This gear drives the spindle of a balancing machine in its two low gears. It sits on a 70 mm seat against a shoulder; a circlip groove begins 40 mm from that shoulder, and a 20 x 12 x 36 key lies midway between them. A sliding pinion with 24 teeth, module 3, 20 degrees and 25 mm wide runs on a parallel shaft 135 mm away. It enters at standstill from the shoulder's side, and when home it covers the first 25 mm. Peak torque is 386 N m. The gear runs at up to 550 r/min under load and idles at up to 1,500, in splash oil. The nearest wall is 113 mm from the axis. Yearly need: 60.

The centre distance fixes the teeth: 2 x 135 / 3 - 24 = 66. The tip diameter is 204 mm, which clears the wall by 11 mm.

The pinion is 25 mm wide, so the teeth are too. The 36 mm key needs more length, so a 96 mm hub carries on to the circlip at 40 mm and leaves 8 mm of steel over the keyway. The key bears 386 / 0.035 = 11 kN on its straight 16 mm, about 170 N/mm².

Because the pinion slides in at standstill, tooth can meet tooth. The ends on the shoulder's side are therefore pointed like a 90 degree roof with a 0.2 mm ridge, so that the gears turn each other into mesh.

These ends take knocks, so I use 20MnCr5 and carburise it: a hard skin on a tough core. The blank is turned and broached, and the teeth are hobbed. The bore is ground last, after hardening has moved it.

The part in CadQuery (millimetres):

```python
"""Bull gear."""

import math
import cadquery as cq

QUENCH_R, SHOULDER_R = 0.5, 2  # inside corners of hardened pieces: grooves and key seats, free shoulders
MODULE, PRESSURE_ANGLE, BACKLASH = 3, 20, 0.15
KEY_WIDTH, KEY_DEPTH = 20, 4.9  # DIN 6885: width, depth in hub
BULL_TEETH = 66
FACE = 25
GEAR_HUB = 40
TOOTH_LEAD, HOB_TIP = 2, 0.3  # chamfer of the teeth that slide into mesh; radius that forms their roots, in modules
TOOTH_RIDGE = 0.2  # their entering ends are pointed like a roof of 90 degrees, with a ridge this wide on the pitch circle
SPINDLE_SEAT = 70
BORE_LEAD = 1


def tooth_gap(teeth):
    """The gap that a hob leaves in a spur gear, on the X axis."""
    tip = HOB_TIP * MODULE
    r, alpha, deep = MODULE * teeth / 2, math.radians(PRESSURE_ANGLE), 1.25 * MODULE - tip
    half = math.pi * MODULE / 4 + BACKLASH / 2
    corner = half - deep * math.tan(alpha) - tip / math.cos(alpha)

    def contact(reach, slope, roll):
        x, y, turn = r - reach * math.sin(slope), reach * math.cos(slope), roll / r
        return (x * math.cos(turn) - y * math.sin(turn), x * math.sin(turn) + y * math.cos(turn))

    def mirrored(at):
        return (at[0], -at[1])

    inner = deep / math.sin(alpha) + tip
    outer = r * math.sin(alpha) - math.sqrt((r + 1.1 * MODULE) ** 2 - (r * math.cos(alpha)) ** 2)
    root = [
        contact(deep / math.sin(slope) + tip, slope, corner - deep / math.tan(slope))
        for slope in (math.pi / 2, 2 * alpha, alpha)
    ]
    flank = [
        contact(reach, alpha, half - reach / math.cos(alpha))
        for reach in (0.45 * inner + 0.55 * outer, outer)
    ]
    return (
        cq.Workplane("XY")
        .moveTo(*root[0])
        .threePointArc(root[1], root[2])
        .threePointArc(flank[0], flank[1])
        .lineTo(*mirrored(flank[1]))
        .threePointArc(mirrored(flank[0]), mirrored(root[2]))
        .threePointArc(mirrored(root[1]), mirrored(root[0]))
        .close()
        .extrude(FACE)
    )


def roof_gap(teeth):
    """Between the ridges of two pointed teeth."""
    return MODULE * teeth * math.sin(math.pi / teeth) - TOOTH_RIDGE


def cut_gaps(body, tool, teeth, phase):
    """Cuts the tool between all teeth, with one tooth at the phase angle."""
    tools = [
        tool.val().moved(cq.Location((0, 0, 0), (0, 0, 1), phase + (i + 0.5) * 360 / teeth))
        for i in range(teeth)
    ]
    return body.newObject([body.val().cut(*tools).clean()])


teeth = BULL_TEETH
seat = SPINDLE_SEAT
tip_r = MODULE * (teeth + 2) / 2
hub_r = seat / 2 + 13

# blank with its bore
gear = (
    cq.Workplane("XZ")
    .moveTo(seat / 2 + BORE_LEAD, 0)
    .lineTo(tip_r - TOOTH_LEAD, 0)
    .lineTo(tip_r, TOOTH_LEAD)
    .lineTo(tip_r, FACE - TOOTH_LEAD)
    .lineTo(tip_r - TOOTH_LEAD, FACE)
    .lineTo(hub_r + SHOULDER_R, FACE)
    .tangentArcPoint((hub_r, FACE + SHOULDER_R), relative=False)
    .lineTo(hub_r, GEAR_HUB - TOOTH_LEAD)
    .lineTo(hub_r - TOOTH_LEAD, GEAR_HUB)
    .lineTo(seat / 2 + BORE_LEAD, GEAR_HUB)
    .lineTo(seat / 2, GEAR_HUB - BORE_LEAD)
    .lineTo(seat / 2, BORE_LEAD)
    .close()
    .revolve(360, (0, 0, 0), (0, 1, 0))
)

# keyway
key_top = seat / 2 + KEY_DEPTH
keyway = (
    cq.Workplane("XY")
    .center(0, (key_top - KEY_WIDTH / 2) / 2)
    .rect(KEY_WIDTH, key_top + KEY_WIDTH / 2)
    .extrude(GEAR_HUB)
    .edges("|Z")
    .fillet(QUENCH_R)
)
gear = gear.cut(keyway)

# teeth
gear = cut_gaps(gear, tooth_gap(teeth), teeth, 180)

# roofs on the ends of the teeth, so that they turn each other into mesh
wide = roof_gap(teeth)
vee = (
    cq.Workplane("XY")
    .center(MODULE * teeth / 2, 0)
    .slot2D(2 * MODULE + wide, wide)
    .extrude(wide / 2 - QUENCH_R, taper=45)
)
gear = cut_gaps(gear, vee, teeth, 180)

result = gear
```
